- Takes torque from a motor's rotor to three planets in an 8:1 drive with a fixed 84-tooth ring.
- Heights run back from the front of its front bearing, which has a 5 mm bore and lies from 0 to 4.
- Planets: 36 teeth, module 0.4, 20°, profile shift 0.64, 15.6 mm over the tips, axes 10 mm from the shaft's, from 5.4 to 12.4.
- Rotor hub: aluminium, 8 mm outside, from 13.5 to 20, where a magnet closes it. The hub must not slip on the shaft.
- The shaft also stops the rotor from coming out backward, and must be released from the front for repair, through a 13 mm opening that is 2.5 mm deep. A 0.2 mm shim ahead of the front bearing sets the rotor's end float.
- 2.9 N m at peak, 0.95 N m continuously, 1,776 rpm.
- Make 1,000 a year.

A ratio of 8 with an 84-tooth ring means 12 teeth. Their root diameter is 4.2 mm, less than the bearing's 5 mm bore, so a hob cannot stop short of the journal. I let the teeth run from end to end. In front, their tips are ground down to 5 mm and form the journal; behind, the same 5 mm teeth are a spline for the hub. The hub's toothed bore is 0.02 mm tighter over the tips, and this press keeps it from sliding off backward. Only between them do they keep the full 5.9 mm.

A profile shift of 0.5 avoids undercut, which starts below about 0.3 with 12 teeth. Torsion on the 4.2 mm core is 200 MPa at peak. Tooth contact is 1,650 MPa at the pitch point and reaches 1,920 MPa nearer the sun's root, where one pair of teeth carries the load alone, so the shaft is 16MnCr5, case-hardened. Such teeth bear about 1,500 MPa without end, so each peak uses up some of their life and must stay short; at the continuous 0.95 N m the highest contact is 1,100 MPa.

A 4.8 mm groove ahead of the bearing takes a circlip that holds the rotor in and comes out through the opening. Centres in both ends serve hobbing and grinding. The 21.7 mm length stops 0.1 mm short of the magnet.

The model, in CadQuery:

```python
"""Sun gear shaft. Its front end is at z = 0, 1.8 mm ahead of the front bearing; the Z_ levels count from 4.5 mm ahead of that bearing."""

import math
import cadquery as cq

BIG_W = 4
SMALL_BORE = 5
SMALL_W = 4
PIN_PROUD = 2
WASHER_T = 0.3
SMALL_SHIM_T = 0.2
CLIP_GROOVE_D, CLIP_T, CLIP_GROOVE_W = 4.8, 0.6, 0.7  # DIN 471 for a 5 mm shaft
SENSE_T = 2.5
SENSE_PROUD = 0.5
LEAD_IN = 0.3
MODULE, PRESSURE_ANGLE = 0.4, 20
SUN_TEETH = 12
SUN_SHIFT = 0.5
SUN_TIP_D = 5.9
BACKLASH = 0.015  # off each gear's teeth: 10.7 arcmin at the output
PLANET_W = 7
PLANET_FLOAT = 0.2
LIP_T = 3
OUTPUT_PROUD = 0.5
OUTPUT_SHOULDER = OUTPUT_PROUD + LIP_T
OUTPUT_H = OUTPUT_SHOULDER + BIG_W
SMALL_SEAT = 6.5
POST_H = PLANET_W + 2 * WASHER_T + PLANET_FLOAT
CARRIER_LIP = 0.7
CARRIER_SHOULDER = POST_H + CARRIER_LIP
BODY_H = 22.5
SPIGOT_H = 2
PLATE_T = 2
HUB_H = 2
PLATE_TOP = SPIGOT_H + PLATE_T
SENSE_FLOOR = PLATE_TOP + HUB_H + SENSE_PROUD - SENSE_T
Z_OUTPUT = PIN_PROUD
Z_CARRIER = Z_OUTPUT + OUTPUT_H
Z_REAR = Z_CARRIER + CARRIER_SHOULDER
Z_FRONT_SMALL = Z_OUTPUT + SMALL_SEAT - SMALL_W
Z_CLIP = Z_FRONT_SMALL - SMALL_SHIM_T - CLIP_T
Z_PLATE = Z_OUTPUT + BODY_H - PLATE_TOP
SUN_LAND, SUN_RELIEF, SUN_SHORT = 1, 0.2, 0.1
CENTRE_D, CENTRE_PILOT_D, CENTRE_DEPTH = 1.8, 1, 1.8
Z_SUN = Z_CLIP - SUN_LAND
SUN_GEAR_FROM = Z_FRONT_SMALL + SMALL_W + SUN_RELIEF - Z_SUN
SUN_GEAR_TO = Z_REAR - Z_SUN
SUN_L = Z_PLATE + SENSE_FLOOR - SUN_SHORT - Z_SUN


def polar(r, angle):
    return r * math.cos(math.radians(angle)), r * math.sin(math.radians(angle))


def root_d(teeth, shift):
    return MODULE * (teeth - 2.5 + 2 * shift)


def half_tooth(teeth, shift, thinned, r):
    """Half the angle that an involute tooth spans at radius r."""
    alpha = math.radians(PRESSURE_ANGLE)
    at = math.acos(min(MODULE * teeth / 2 * math.cos(alpha) / r, 1))
    pitch_half = (math.pi / 2 + 2 * shift * math.tan(alpha) - thinned / MODULE) / teeth
    return math.degrees(pitch_half + math.tan(alpha) - alpha - math.tan(at) + at)


def toothed(teeth, shift, thinned, low_d, tip_d, floor_d, first=0):
    """Section of a spur gear: involute flanks from low_d to tip_d, and gaps that round off to floor_d."""
    radii = [(low_d + (tip_d - low_d) * f) / 2 for f in (0, 0.4, 1)]
    flank = [(r, half_tooth(teeth, shift, thinned, r)) for r in radii]
    pitch = 360 / teeth
    section = cq.Workplane("XY").moveTo(*polar(radii[0], first - flank[0][1]))
    for a in (first + k * pitch for k in range(teeth)):
        rise, fall = ([polar(r, a + side * half) for r, half in flank] for side in (-1, 1))
        section = (
            section.threePointArc(rise[1], rise[2])
            .threePointArc(polar(tip_d / 2, a), fall[2])
            .threePointArc(fall[1], fall[0])
            .threePointArc(polar(floor_d / 2, a + pitch / 2), polar(radii[0], a + pitch - flank[0][1]))
        )
    return section.close()


def sun_section(tip_d=SUN_TIP_D):
    floor = root_d(SUN_TEETH, SUN_SHIFT)
    return toothed(SUN_TEETH, SUN_SHIFT, BACKLASH, floor + 0.8 * MODULE, tip_d, floor, 180 / SUN_TEETH)


groove_to = SUN_LAND + CLIP_T
groove = (
    cq.Workplane("XY", origin=(0, 0, groove_to - CLIP_GROOVE_W))
    .circle(SUN_TIP_D / 2)
    .circle(CLIP_GROOVE_D / 2)
    .extrude(CLIP_GROOVE_W)
)
gear = (
    cq.Workplane("XY", origin=(0, 0, SUN_GEAR_FROM))
    .circle(SUN_TIP_D / 2)
    .extrude(SUN_GEAR_TO - SUN_GEAR_FROM)
)
sun = (
    cq.Workplane("XY")
    .circle(SMALL_BORE / 2)
    .extrude(SUN_L)
    .faces("<Z or >Z")
    .edges()
    .chamfer(LEAD_IN)
    .cut(groove)
    .union(gear)
)
# The teeth run on through the front journal; at the back they are the spline in the rotor's hub
sun = sun.intersect(sun_section(SUN_TIP_D + 0.02).extrude(SUN_L))
for end in ("<Z", ">Z"):  # centres for hobbing and grinding
    sun = sun.faces(end).workplane(origin=(0, 0, 0)).cskHole(CENTRE_PILOT_D, CENTRE_D, 60, depth=CENTRE_DEPTH)

result = sun
```
